Datum: carriage middle and centre plane; heights from the module's mounting face.
- Carries a robot's arm up and down a covered column.
- Two guide blocks, each 46 long, at ±27 along; tops at height 22; M3 threads 3.6 deep, 15 along by 28 across; grease inlet in the top at mid-length, 11 from the centre plane on the flag's side.
- Ball nut: axis at height 36, barrel 22 x 30, four M3 on 29, at 30° above and below the crosswise line. It needs play to find the screw's line.
- Covers: slot 38 wide, top at height 55.
- A 44 mm sealing band passes lengthwise over the carriage, on a guide held by two M3 at ±25, and under the arm's plate.
- Arm plate: height 68, M5 at ±38 along, ±27.5 across; 4 mm dowels at 0, ±27.5.
- A cap and a sensor flag (M3 at ±7 on one side) ride along.
- Stall load: 450 N along the travel, acting 181 from the centre plane at height 164.
- Blocks and nut greased from the side; 200 a year.

A stem must pass the 38 mm slot and a wide table must carry the arm, so the section is a T. It is extruded in 6061, sawn, and milled in four set-ups. The stem is 36 mm wide, 1 mm clear on each side. The table is 64 mm wide and starts 1 mm above the covers. The length of 100 mm just spans both blocks.

The stall loads each block with 450 × 181/54 = 1,510 N sideways and 450 × 128/54 = 1,070 N in or out. The screws into the blocks have their heads at height 44. Below 38 their counterbores would break into the nut's bore.

That bore is 22.5 mm, which gives the nut 0.5 mm of play. A channel 46 mm wide and 8 mm deep lets the band through under the arm plate. Six pads bear the plate, and the ridge between them is milled 4 mm lower for the cap. Cross holes and risers lead grease to the blocks, and one riser also opens into the gap round the nut.

The model, in CadQuery:

```python
"""Z carriage."""

import math
import cadquery as cq

PITCH = {3: 0.5}
CLEARANCE = {3: 3.4}
COUNTERBORE = {3: 6}
DRILL_POINT = 140
DOWEL, DOWEL_LENGTH, DOWEL_PILOT = 4, 10, 3.8
LEAD_IN = 0.5  # chamfer on seats and spigots
DIE_RADIUS = 0.5  # corners of the extrusions
NUT_FLOAT, NUT_GAP = 0.5, 1.6  # play of a ball nut in its bore, and room for the O-ring at its tip
GREASE_CROSS, GREASE_RISER, GREASE_THREAD = 2, 4, 4.5
PAD_LENGTH = 18
CAP_ROOF = 3
FLAG_SCREW_U, FLAG_SCREW_W = 7, 5.3
SCREW_D, NUT, NUT_LENGTH, NUT_FLANGE_T = 12, 22, 30, 6
NUT_CIRCLE, NUT_ANGLES, NUT_BOLT, NUT_BOLT_LENGTH = 29, (30, 150, 210, 330), 3, 12
BLOCK_H, BLOCK_ACROSS, BLOCK_BOLT = 14, 28, 3  # size 12 wide guide
SEAT, TOP, AXIS, DECK, PADS = 8, 55, 36, 60, 68
CARRIAGE, NECK, TABLE, CHANNEL = 100, 18, 32, 23
PAD_PITCH, PAD_BOLT = 38, 5
BLOCKS, BLOCK_HOLES, PORT = (-27, 27), 15, (0, 11)
SADDLE_HEAD = 44
UP = (0, 0, 1)
DOWN = (0, 0, -1)
AFT = (-1, 0, 0)
LEFT = (0, 1, 0)

half = CARRIAGE / 2
under = SEAT + BLOCK_H
wing = TOP + 1
cap_seat = PADS - 1 - CAP_ROOF
pad_v = (TABLE + CHANNEL) / 2


def bit(core, reach, size=0, depth=0):
    """A pointed drill below the origin, with a wider mouth if size is given."""
    profile = [(0, 0)]
    if size:
        profile += [(size / 2, 0), (size / 2, -depth), (core / 2, -depth)]
    else:
        profile += [(core / 2, 0)]
    tip = core / 2 / math.tan(math.radians(DRILL_POINT / 2))
    profile += [(core / 2, -reach), (0, -reach - tip)]
    return cq.Workplane("XZ").polyline(profile).close().revolve(360, (0, 0), (0, 1))


def tapped(size, depth):
    return bit(size - PITCH[size], depth + 3 * PITCH[size], size, depth)


def drill(body, tool, points, way):
    """Cuts a hole pattern into the body."""
    for point in points:
        body = body.cut(tool.val().moved(cq.Plane(origin=point, normal=way).location))
    return body


def level(z):
    return cq.Workplane("XY", origin=(0, 0, z))


# Saddle inside the covers, neck through their slot, table with a channel for the band
section = [(NECK, under), (NECK, wing), (TABLE, wing), (TABLE, PADS), (CHANNEL, PADS), (CHANNEL, DECK)]
section += [(-v, w) for v, w in reversed(section)]
result = (
    cq.Workplane("YZ")
    .polyline(section)
    .close()
    .extrude(half, both=True)
    .edges("|X")
    .edges(cq.selectors.BoxSelector((-1, -TABLE - 1, wing - 1), (1, TABLE + 1, DECK + 1)))
    .fillet(DIE_RADIUS)
)

# The lengths of ridge that are milled down, leaving three pads on each side
edges = [-half, *[k * PAD_PITCH + s * PAD_LENGTH / 2 for k in (-1, 0, 1) for s in (-1, 1)], half]
for start, end in zip(edges[::2], edges[1::2]):
    gap = cq.Workplane("XY", origin=(start, 0, cap_seat)).box(
        end - start, 2 * TABLE, PADS - cap_seat, centered=(False, True, False)
    )
    result = result.cut(gap)

# Ball nut at the idle end, which keeps the screw's span to the floating bearing short
nut_r = (NUT + NUT_FLOAT) / 2
nut_end = -half + NUT_LENGTH + NUT_GAP
screw_r = (SCREW_D + 2) / 2
bore = (
    level(AXIS)
    .polyline([
        (-half, 0),
        (-half, nut_r + LEAD_IN),
        (-half + LEAD_IN, nut_r),
        (nut_end, nut_r),
        (nut_end, screw_r),
        (half, screw_r),
        (half, 0),
    ])
    .close()
    .revolve(360, (0, 0), (1, 0))
)
result = result.cut(bore)

# Pads and cap
result = (
    result.copyWorkplane(level(PADS))
    .rect(2 * PAD_PITCH, 2 * pad_v, forConstruction=True)
    .vertices()
    .hole(PAD_BOLT, PADS - wing)
)
dowel_depth = DOWEL_LENGTH / 2 + 1
dowel = bit(DOWEL_PILOT, dowel_depth + 1, DOWEL, dowel_depth)
result = drill(result, dowel, [(0, k * pad_v, PADS) for k in (1, -1)], UP)
result = (
    result.copyWorkplane(level(cap_seat))
    .rect(PAD_PITCH, 2 * pad_v, forConstruction=True)
    .vertices()
    .hole(3, cap_seat - wing)
)

# Band guide, ball nut and flag
result = drill(result, tapped(3, 7), [(k * CARRIAGE / 4, 0, DECK) for k in (1, -1)], UP)
nut_screws = [
    (-half, NUT_CIRCLE / 2 * math.cos(math.radians(a)), AXIS + NUT_CIRCLE / 2 * math.sin(math.radians(a)))
    for a in NUT_ANGLES
]
result = drill(result, tapped(NUT_BOLT, NUT_BOLT_LENGTH - NUT_FLANGE_T + 1.5), nut_screws, AFT)
result = drill(result, tapped(3, 5), [(k * FLAG_SCREW_U, TABLE, TOP + FLAG_SCREW_W) for k in (1, -1)], LEFT)

# From each nipple in the table's side a cross hole and a riser lead to one guide block. One riser also opens into the sealed
# gap round the ball nut
w = (wing + DECK) / 2 + 0.2
ports = [(u + PORT[0], PORT[1]) for u in BLOCKS]
mouths = [(u, TABLE, w) for u, v in ports]
result = drill(result, bit(GREASE_RISER, w - under), [(u, v, under) for u, v in ports], DOWN)
result = drill(result, tapped(3, GREASE_THREAD), mouths, LEFT)
result = drill(result, bit(GREASE_CROSS, TABLE - PORT[1]), mouths, LEFT)

# Rows of screws into the guide blocks
us = [u + s * BLOCK_HOLES / 2 for u in BLOCKS for s in (-1, 1)]
result = (
    result.copyWorkplane(level(DECK))
    .pushPoints([(u, s * BLOCK_ACROSS / 2) for s in (1, -1) for u in us])
    .cboreHole(CLEARANCE[BLOCK_BOLT], COUNTERBORE[BLOCK_BOLT], DECK - SADDLE_HEAD, DECK - under)
)
```
